Lamps inside a sealed drone hull must be seen from below. This part closes the hole in front of each lamp and, at four of the five places, carries the lamp's board.

- Hole: 12 x 6 mm with round ends. The hull's wall is 3.4 mm thick at four places and 2.2 mm at a fifth; one part should serve all. At the four, the 3.4 mm holds in the middle of the hole: the underside slopes along it, and the wall runs from 2.6 to 4.2 mm.
- Inside the hull, the face round the hole is flat. At the four thick places it is the floor of a recess of 16.4 x 10.4 mm.
- The lamp board, 16 x 10 mm, lies on the inner side. Its parts face outward and stand up to 2 mm tall.
- Water presses from outside with 10 kPa.
- Sea water and sunlight.
- 15,000 a year.

One window for both wall thicknesses means one mould. Its plug is 3.1 mm long: in the middle it ends 0.3 mm inside the thick wall, though the slope leaves one end about 0.5 mm proud, and it stands 0.9 mm out of the thin one.

A flange of 16 x 10 mm, 1.2 mm thick, fits the recess and gives a ledge of about 90 mm² for the adhesive. Water pushes the window inward, off that ledge, but 10 kPa on the hole is only 0.6 N.

The plug is 11.9 x 5.9 mm at the flange and tapers by 1 degree, so it drops into the hole and leaves the mould. It is hollow from the inside, with 1.2 mm left at the outer face. The hollow is 3.1 mm deep, so the lamp's parts fit in it and the board lies flat on the flange.

Clear polycarbonate is injection moulded and gated at the flange's end, out of the light's way.

The model, in build123d:

```python
"""Light window."""

from build123d import *

LIGHT_HOLE = (12, 6)
LIGHT_FLANGE = (16, 10)
LIGHT_WALL = 1.2
LIGHT_DEEP = 3.1
LIGHT_CORNER = 2


def stadium(size, at=(0, 0), grow=0, angle=0):
    with BuildSketch() as shape:
        with Locations(at):
            SlotOverall(size[0] + 2 * grow, size[1] + 2 * grow, rotation=angle)
    return shape.face()


def panel(size, radius, at=(0, 0), grow=0):
    with BuildSketch() as shape:
        with Locations(at):
            RectangleRounded(size[0] + 2 * grow, size[1] + 2 * grow, radius + grow)
    return shape.face()


with BuildPart() as window:
    extrude(panel(LIGHT_FLANGE, LIGHT_CORNER), LIGHT_WALL)
    extrude(stadium(LIGHT_HOLE, grow=-0.05), -LIGHT_DEEP, taper=1)
    extrude(stadium(LIGHT_HOLE, grow=-LIGHT_WALL).moved(Pos(0, 0, LIGHT_WALL)), -LIGHT_DEEP, taper=1, mode=Mode.SUBTRACT)

result = window.part
```
